- One of two side pieces that carry a robot's head on a tilting linkage.
- Datum: the crank's pin, head level, x rearward, y up.
- A second pin, at the top of a rocking upright, is at (-39.1, 32.8). Both pins are 8 mm and turn in this part, in flanged plastic bushes of 10 mm outside and 15 mm flange.
- A cross shelf, 6.35 mm thick, butts against the part's inner face, its top at y 31.7. Its M3 threads are at (-16.9, 28.5) and (-1.9, 28.5).
- Load: half of a 0.8 kg head, and up to 83 N at the crank's pin, on the driven side, when the tilt servo stalls.
- Two a year, one left and one right.

Two pins and a shelf in one plane suggest a single plate. It is laser-cut from 3 mm 6061-T6, and the same shape serves left and right: only the face from which the bushes are pressed differs.

A 13 mm bar joins the two pins, 51 mm apart, with 16 mm eyes that leave 3 mm round each bush. The corner between bar and shelf is filled in as a web, so the head's weight reaches both pins through the plate's depth and not through a thin arm. 

Two screws, 15 mm apart, keep the shelf from turning. Their holes are 3.4 mm. The bush holes are reamed and chamfered, since play there would make the head nod.

The part in FreeCAD (millimetres):

```python
"""Neck coupler. Pinned to a crank and an upright; its wing carries the shelf.

Origin on the axle at the upright's foot, x rearward, y up; the crank's pin, the brief's datum, is at (48.9, 36.6).
"""

import math
import FreeCAD as App
import Part
from FreeCAD import Vector

SHIM = 2.66
PLATE = 3.04
BLOCK = 6.35
CLEAR = {2: 2.2, 2.5: 2.7, 3: 3.4, 4: 4.2, 5: 5.3, 6: 6.2}
LEAD_IN = 0.3
HORN_FACE = 23.5
SMALL = dict(nose=12.5, tail=38.1, width=35.6, flange=17 - SHIM, back=17.75, boss_tail=31.5, boss_width=22, horn=22, horn_face=HORN_FACE - PLATE, circle=16, screw=2, pilot=8, pilot_high=4.5, centre_screw=2.5, socket_z=0,
             holes=[(x, s * y) for x, y in ((5, 15), (-12, 15), (-29, 15), (-35.3, 8.5)) for s in (1, -1)])  # Dynamixel MX-28
BUSH = 10
SPREAD_CRANK = 37.5
ARM_WIDE = 13
TILT_AT = (72, 7)
UPRIGHT = 70
COUPLER = 51
TILT_POSE = 128
PAN_BACK = 36
PAN_HIGH = 103
SHELF_TOP = PAN_HIGH - SMALL["horn_face"] - SMALL["flange"]
SHELF_BACK = 15.5
SHELF_SCREWS = (-4, 11)


def polar(r, angle, start=(0, 0)):
    return start[0] + r * math.cos(math.radians(angle)), start[1] + r * math.sin(math.radians(angle))


def heading(a, b):
    return math.degrees(math.atan2(b[1] - a[1], b[0] - a[0]))


def meet(a, ra, b, rb):
    """The pin that is ra from a and rb from b, on the left of the line from a to b."""
    d = math.dist(a, b)
    return polar(ra, heading(a, b) + math.degrees(math.acos((ra * ra + d * d - rb * rb) / (2 * ra * d))), a)


def leave(centre, r, a, b):
    """The point where the line from a toward b leaves a circle."""
    angle = heading(a, b)
    along = math.dist(a, centre) * math.cos(math.radians(heading(a, centre) - angle))
    foot = polar(along, angle, a)
    return polar(math.sqrt(r * r - math.dist(foot, centre) ** 2), angle, foot)


def line(a, b):
    return Part.LineSegment(Vector(*a, 0), Vector(*b, 0)).toShape()


def arc(a, through, b):
    return Part.Arc(Vector(*a, 0), Vector(*through, 0), Vector(*b, 0)).toShape()


def short_arc(centre, r, a, b):
    """The shorter arc from a to b about a centre."""
    middle = ((a[0] + b[0]) / 2, (a[1] + b[1]) / 2)
    return arc(a, polar(r, heading(centre, middle), centre), b)


def holes(d, spots):
    return [Part.makeCylinder(d / 2, PLATE + 2, Vector(x, y, -1)) for x, y in spots]


def rims(piece, d):
    """The edges of a piece's holes of this diameter."""
    return [edge for edge in piece.Edges if isinstance(edge.Curve, Part.Circle) and edge.isClosed() and abs(2 * edge.Curve.Radius - d) < 0.001]


SHELF_SCREW_SPOTS = [(PAN_BACK + x, SHELF_TOP - BLOCK / 2) for x in SHELF_SCREWS]
TILT_KNUCKLE = polar(SPREAD_CRANK, TILT_POSE, TILT_AT)
NECK_TOP = meet((0, 0), UPRIGHT, TILT_KNUCKLE, COUPLER)

bow, eye, blend = 2, 8, 10
corner = (PAN_BACK + SHELF_BACK + 2, SHELF_TOP + 2)
corner_radius = 4

# The wing's two straight edges, from the eyes to the rounded corner
low = polar(7.9, 10, TILT_KNUCKLE)
high = polar(7.9, 80, NECK_TOP)
wing_low = leave(TILT_KNUCKLE, eye, low, corner)
wing_high = leave(NECK_TOP, eye, high, corner)
to_low = heading(corner, low)
to_high = heading(corner, high)
half = ((to_low - to_high) % 360) / 2
reach = corner_radius / math.tan(math.radians(half))
corner_low = polar(reach, to_low, corner)
corner_high = polar(reach, to_high, corner)
corner_middle = polar(corner_radius / math.sin(math.radians(half)) - corner_radius, to_high + half, corner)

# The bar's free side, bowed toward the wing and blended into both eyes
along = heading(TILT_KNUCKLE, NECK_TOP)
bow_radius = ((COUPLER / 2) ** 2 + bow ** 2) / (2 * bow)
bow_centre = polar(bow_radius - bow, along + 90, polar(COUPLER / 2, along, TILT_KNUCKLE))
side = bow_radius - ARM_WIDE / 2
blend_low = meet(bow_centre, side - blend, TILT_KNUCKLE, eye + blend)
blend_high = meet(NECK_TOP, eye + blend, bow_centre, side - blend)
eye_low = polar(eye, heading(TILT_KNUCKLE, blend_low), TILT_KNUCKLE)
eye_high = polar(eye, heading(NECK_TOP, blend_high), NECK_TOP)
side_low = polar(side, heading(bow_centre, blend_low), bow_centre)
side_high = polar(side, heading(bow_centre, blend_high), bow_centre)

outline = Part.Wire([
    line(wing_low, corner_low),
    arc(corner_low, corner_middle, corner_high),
    line(corner_high, wing_high),
    arc(wing_high, polar(eye, along, NECK_TOP), eye_high),
    short_arc(blend_high, blend, eye_high, side_high),
    short_arc(bow_centre, side, side_high, side_low),
    short_arc(blend_low, blend, side_low, eye_low),
    arc(eye_low, polar(eye, along + 180, TILT_KNUCKLE), wing_low),
])

coupler = Part.Face(outline).extrude(Vector(0, 0, PLATE))
for hole in holes(BUSH, [TILT_KNUCKLE, NECK_TOP]) + holes(CLEAR[3], SHELF_SCREW_SPOTS):
    coupler = coupler.cut(hole)
coupler = coupler.makeChamfer(LEAD_IN, rims(coupler, BUSH))

result = coupler
Part.show(result)
```
